Two of these guide a microscope bridge backward and forward over a mask. All lengths count from the shaft's front end.

Each end sits 12 mm deep in a block with a 20 mm bore, held by a set screw; the bores' floors are 514 mm apart. A recirculating ball bush for 20 mm shafts, in a housing 96 mm long, runs between 68 and 484 mm. The bridge weighs about 10 kg, so each shaft carries 50 N.

At the front, a coil spring sits round the shaft against the block. It pushes a cup whose floor must be stopped at 54 mm, against 37 N. If the bridge overruns, the bush pushes the cup back and may come to 55.5 mm. Whatever stops the cup must stay short of that, and inside the cup's 30 mm hollow.

The machine works in a clean room with little grease. Make 100 a year.

Rolling balls need a hard, ground surface, and that can be bought by the metre. So I cut the shaft from hardened and ground 20 mm shafting, 514 mm long, and leave the running surface alone. That is the whole distance between the bores' floors, so the length may come out up to 0.5 mm short but never long. The front end goes against its floor, which keeps the groove in place, and the gap stays at the back. Only two things are turned: a 1 mm chamfer at each end, which helps the shaft into its blocks and bush, and one groove.

The groove takes a standard circlip, 1.2 mm thick. It is 1.3 mm wide, 19 mm in diameter, and starts at 54 mm. It ends at 55.3 mm, just short of where an overrunning bush can reach. A shoulder would have meant grinding the whole shaft down from a larger bar.

Between the blocks 490 mm is free. With 50 N in the middle, a simply supported 20 mm shaft sags 50 x 490³ / (48 x 206,000 x 7,854) = 0.08 mm. That only changes the height a little, and the microscopes can refocus. The bending stress is 8 MPa.

The part in build123d (millimetres):

```python
"""Bridge shaft."""

from build123d import *

UP = (0, 0, 1)
RIGHT = (1, 0, 0)
BACK = (0, 1, 0)
ORIGIN = (0, 0, 0)
CUT = Mode.SUBTRACT


def facing(point, way, across=None):
    """A place whose z axis points that way."""
    return Plane(point, x_dir=across or (BACK if abs(Vector(way).normalized().X) > 0.999 else Vector(way).cross(Vector(RIGHT)).cross(Vector(way))), z_dir=way).location


SHAFT_D = 20
SHAFT_Y = (88, 602)
SHAFT_SEAT = 12
SPRING_FITTED = 38
BUFFER_FLOOR = 4
CIRCLIP_GROOVE = (19, 1.3)
CIRCLIP_AT = SHAFT_SEAT + SPRING_FITTED + BUFFER_FLOOR


def outline_face(points):
    """A face through corners (u, v) or (u, v, radius)."""
    with BuildSketch() as sketch:
        with BuildLine():
            Polyline(*[p[:2] for p in points], close=True)
        make_face()
        for u, v, radius in (p for p in points if len(p) > 2 and p[2]):
            fillet(sketch.vertices().sort_by_distance((u, v, 0))[0], radius)
    return sketch.face()


def rod(d, ends, places=(ORIGIN,), way=UP, mode=Mode.ADD):
    """Cylinders from one end to the other, measured from each point that way, or along each place's z axis."""
    places = [p if isinstance(p, Location) else facing(p, way) for p in places]
    add([Solid.make_cylinder(d / 2, ends[1] - ends[0], Plane(p * Pos(0, 0, ends[0]))) for p in places], mode=mode)


def turned(profile, mode=Mode.ADD):
    """A profile of (diameter, z) or (diameter, z, radius), revolved about z."""
    add(Solid.revolve(Plane.XZ * outline_face([(d / 2, *rest) for d, *rest in profile]), 360, Axis.Z), mode=mode)


root, wide = CIRCLIP_GROOVE
with BuildPart() as part:
    rod(SHAFT_D, (0, SHAFT_Y[1] - SHAFT_Y[0]))
    chamfer(part.edges().filter_by(GeomType.CIRCLE), 1)
    turned([(root, CIRCLIP_AT), (SHAFT_D, CIRCLIP_AT), (SHAFT_D, CIRCLIP_AT + wide), (root, CIRCLIP_AT + wide)], CUT)

result = part.part
```
